- A finger tip that slides under the rim of a sheet part near its corner, lifts it and carries it sideways.
- Datum: middle of the holder above; x toward the part, z up.
- Holder: 50 along x, 76 along y, with two M8 screws coming down at y ±27.
- The part's rim starts at x 27; its end edge lies at y −100.
- A gauge pin, 25 in diameter with an M8 thread in its foot, must stand at x 75, 1 mm clear of that end edge.
- An M12 x 1 sensor looks up at the part from x 75, y 0.
- Load: 420 N down, anywhere on the supporting face.
- The part may sag a little as the tip comes in.
- 168 a year.

Sheet parts drag on the tip, so it should wear less than aluminium, and be cheap and thin. Mild steel 8 mm thick does this. It hangs from the holder's two screws, whose holes leave 60 of its width. With 420 N at the end of the flat, 120 from the screws, the stress there is 420 × 120 / (60 × 8² / 6) = 79 MPa, a third of the steel's yield of 235 MPa.

The flat reaches to x 120 and supports 93 of rim. Beyond it a 45 lip is bent down by 15°, so a sagging rim rides up instead of being butted. One bend with an inside radius of 12 is easy on the brake.

A wing 60 wide reaches out to y −133.5. Its 9 mm hole puts the pin at y −113.5: edge at 100, plus 1 of play, plus the pin's radius.

The holder's screws and the sensor go into threads in the plate; a nut below locks the sensor. The piece is laser cut, tumbled and blackened.

The part in CadQuery (millimetres):

```python
"""Mirrored shovel. z = 0 is its underside; the holder's middle is over x = y = 0, and its foot lies on the top, z = 8."""

from math import cos, radians, sin
import cadquery as cq

BLANK = (1000, 880)
CLEAR = {5: 5.5, 6: 6.6, 8: 9, 10: 11, 12: 13.5, 16: 17.5, 20: 22, 24: 26}
SWITCH_D = 12
FINGER_SPAN = 800  # the two fingers of a station take the part near its corners
RECEIVER_L = 76
RECEIVER_W = 50
RECEIVER_HOLES = 54
SHOVEL_T = 8
SHOVEL_FLAT = 120
SHOVEL_LIP = 45
SHOVEL_ANGLE = 15
SENSOR_Y = 75
GAUGE_D = 25
GAUGE_PLAY = 1
WING_W = 60
GAUGE_X = (BLANK[0] - FINGER_SPAN + GAUGE_D) / 2 + GAUGE_PLAY
WING_REACH = GAUGE_X + 20


def shovel(hand):
    """Reaches along +x under the part's rim; its lip is bent down as a lead-in, and its wing carries a gauge pin beyond the part's edge."""
    t, a = SHOVEL_T, radians(SHOVEL_ANGLE)

    def bend(r, angle, lip=0):
        """A point (x, z) on the bend of radius r, or further out along the lip."""
        return (
            SHOVEL_FLAT + r * sin(angle) + lip * cos(angle),
            -1.5 * t + r * cos(angle) - lip * sin(angle),
        )

    inner, outer = 1.5 * t, 2.5 * t
    blade = (
        cq.Workplane("XZ")
        .moveTo(-RECEIVER_W / 2, 0)
        .lineTo(SHOVEL_FLAT, 0)
        .threePointArc(bend(inner, a / 2), bend(inner, a))
        .lineTo(*bend(inner, a, SHOVEL_LIP))
        .lineTo(*bend(outer, a, SHOVEL_LIP))
        .lineTo(*bend(outer, a))
        .threePointArc(bend(outer, a / 2), (SHOVEL_FLAT, t))
        .lineTo(-RECEIVER_W / 2, t)
        .close()
        .extrude(RECEIVER_L / 2, both=True)
    )
    wing = (
        cq.Workplane("XY")
        .center(SENSOR_Y, hand * WING_REACH / 2)
        .rect(WING_W, WING_REACH)
        .extrude(t)
    )
    return (
        blade.union(wing)
        .copyWorkplane(cq.Workplane("XY", origin=(0, 0, t)))
        .pushPoints([(0, -RECEIVER_HOLES / 2), (0, RECEIVER_HOLES / 2)])
        .hole(8)
        .pushPoints([(SENSOR_Y, 0)])
        .hole(SWITCH_D)
        .pushPoints([(SENSOR_Y, hand * GAUGE_X)])
        .hole(CLEAR[8])
    )


result = shovel(-1)
```
